A drone's speed controllers sit inside its arms, and each needs a lid that takes its heat out to the air. Datum: centre of the arm's pad, x along the arm, z = 0 on the pad.

- The pad is flat, 150 × 50, with a 116 × 40 window and M4 threads at (±67, ±17). Along its long sides the arm's round surface lies at least 8.7 below it.
- The controller, 106 × 37, hangs in the window with its top at z = 0. It has M4 threads at (±39, 0).
- It passes 5.9 kW for 7 minutes in a loaded hover; its loss has still to be measured.
- Rotor wash blows down on the lid. Blades pass at least 25 above the pad.
- Rain must not run into the window.
- Air from -10 to 50 °C.
- Six per aircraft, 360 a year.

Lid and cooler are one piece, so heat crosses only one joint, from the controller's top into a 3 mm base. It is milled from 6061 flat bar, underside first, then black anodised.

The lid measures 154 × 58 mm. Lips 8 mm deep run down both long sides of the pad, 51.5 mm apart, so that rain drips off below the joint. At the two ends the lid only overhangs the pad by 2 mm, so the joint there needs a rain test.

Nineteen fins, 3 mm thick and 4.5 mm high at a 6 mm pitch, run across the arm, and the wash from above leaves along them to both sides. Their flanks add about 82 cm² to a flat top of 89. The total height over the pad is 7.5 mm, well under the blades. A 10 mm lane down the middle gives the controller's two screw heads a flat seat, and the fins stop short of the four corner screws. The temperature has to be measured at 50 °C.

The model, in CadQuery:

```python
"""Heat sink."""

import cadquery as cq

CLEAR = {3: 3.4, 4: 4.5, 5: 5.5, 6: 6.6, 8: 9}  # clearance holes, ISO 273


def grid(x, y, about=(0, 0)):
    return [(about[0] + i * x, about[1] + j * y) for i in (-1, 1) for j in (-1, 1)]


PAD_W = 50
SINK_L, SINK_W, SINK_SKIRT, SINK_BASE, FIN_H, FIN_PITCH, FIN_GAP, FIN_GAPS, SINK_LANE = 154, 58, 8, 3, 4.5, 6, 3, 18, 10
SINK_SCREWS = grid(67, 17)
ESC_SCREWS = [(-39, 0), (39, 0)]

SINK_WAY = PAD_W + 1.5
SINK_ROUND = 2


def make_heat_sink():
    body = (
        cq.Workplane("XY")
        .workplane(offset=-SINK_SKIRT)
        .rect(SINK_L, SINK_W)
        .extrude(SINK_SKIRT + SINK_BASE)
        .edges("|Z")
        .fillet(SINK_ROUND)
    )
    way = cq.Workplane("XY").rect(SINK_L, SINK_WAY).extrude(-SINK_SKIRT)
    top = cq.Workplane("XY", origin=(0, 0, SINK_BASE))
    fins = (
        top.rarray(FIN_PITCH, (SINK_W + SINK_LANE) / 2, FIN_GAPS + 1, 2)
        .rect(FIN_PITCH - FIN_GAP, (SINK_W - SINK_LANE) / 2)
        .extrude(FIN_H)
    )
    screws = (
        cq.Workplane("XY")
        .pushPoints(SINK_SCREWS + ESC_SCREWS)
        .circle(CLEAR[4] / 2)
        .extrude(SINK_BASE)
    )
    return body.cut(way).union(fins).cut(screws)


result = make_heat_sink()
```
